Sixteen magnet units sit in slots round a turning carrier. Please design the piece that closes the slots' front ends; in service that end points down.

Take the carrier's front face and axis as datum. A spigot of 99.6 mm diameter stands 1.5 mm proud of that face. Eight M3 threads lie on a 111 mm circle, the first at 0 degrees; angles run clockwise as seen from the front. The units' ends reach from radius 53.5 to 72.5 mm, flush with the face, at 11.25 degrees and every 22.5 degrees on. Each unit is a strong magnet between two iron poles and weighs about 35 g. The module sits in a tube, and through its wall the magnets turn a follower, which pulls at them when the module is lifted out.

The piece also carries a lug with a foot 1.5 mm thick, held by two M2.5 x 4 screws at radius 54, 5.2 mm either side of a line at 195.5 degrees. Apart from this lug, nothing may stand proud of the outer face. The air is clean and dry. We need 400 a year.

The weight is small: sixteen units of 35 g make 5.5 N. When the module is lifted out, the follower's pull on the magnets comes on top; that force is to be tested. What decides the material is magnetism, because the piece lies across the ends of both poles of every unit. Magnetic steel would short them, so it is 304 stainless, cut by laser from 3 mm sheet and tumbled.

The ring is 120 mm outside and 100 inside. The bore centres it on the spigot with 0.2 mm a side, and the face covers the inner 6.5 mm of each unit.

Eight countersunk holes keep the M3 heads flush. Each sink is 1.7 mm deep, which leaves 1.3 mm of straight hole below it.

The lug's two holes are tapped M2.5 through the sheet. Its screws reach 2.5 mm past the foot, so they end inside the 3 mm and never touch a magnet behind.

CAD program (CadQuery, mm):

```python
"""Front retainer. z = 0 is the outer face."""

import math
import cadquery as cq

CLEAR = {2: 2.4, 2.5: 2.9, 3: 3.4, 4: 4.5, 5: 5.5}
SINK_D = 6.8  # seat of an ISO 10642 M3 head
RETAINER_D = 120
RETAINER_BORE = 100
RING_T = 3  # thickness of the sheet
RETAINER_PCD = 111
FRONT_SCREWS = 8
LUG_ANGLE = 195.5
LUG_HOLES = [(54, -5.2), (54, 5.2)]


def circle_of(count, pcd, start=0.0):
    """Points evenly spaced on a pitch circle."""
    turns = [math.radians(start + 360 * k / count) for k in range(count)]
    return [(pcd / 2 * math.cos(a), pcd / 2 * math.sin(a)) for a in turns]


def turned_by(points, angle):
    c, s = math.cos(math.radians(angle)), math.sin(math.radians(angle))
    return [(x * c - y * s, x * s + y * c) for x, y in points]


FRONT_HOLES = circle_of(FRONT_SCREWS, RETAINER_PCD)

result = (
    cq.Workplane("XY")
    .circle(RETAINER_D / 2)
    .circle(RETAINER_BORE / 2)
    .extrude(RING_T)
    .faces("<Z")
    .workplane(origin=(0, 0, 0))
    .pushPoints(FRONT_HOLES)
    .cskHole(CLEAR[3], SINK_D, 90)
    .faces(">Z")
    .workplane(origin=(0, 0, 0))
    .pushPoints(turned_by(LUG_HOLES, LUG_ANGLE))
    .hole(2.5)
)
```
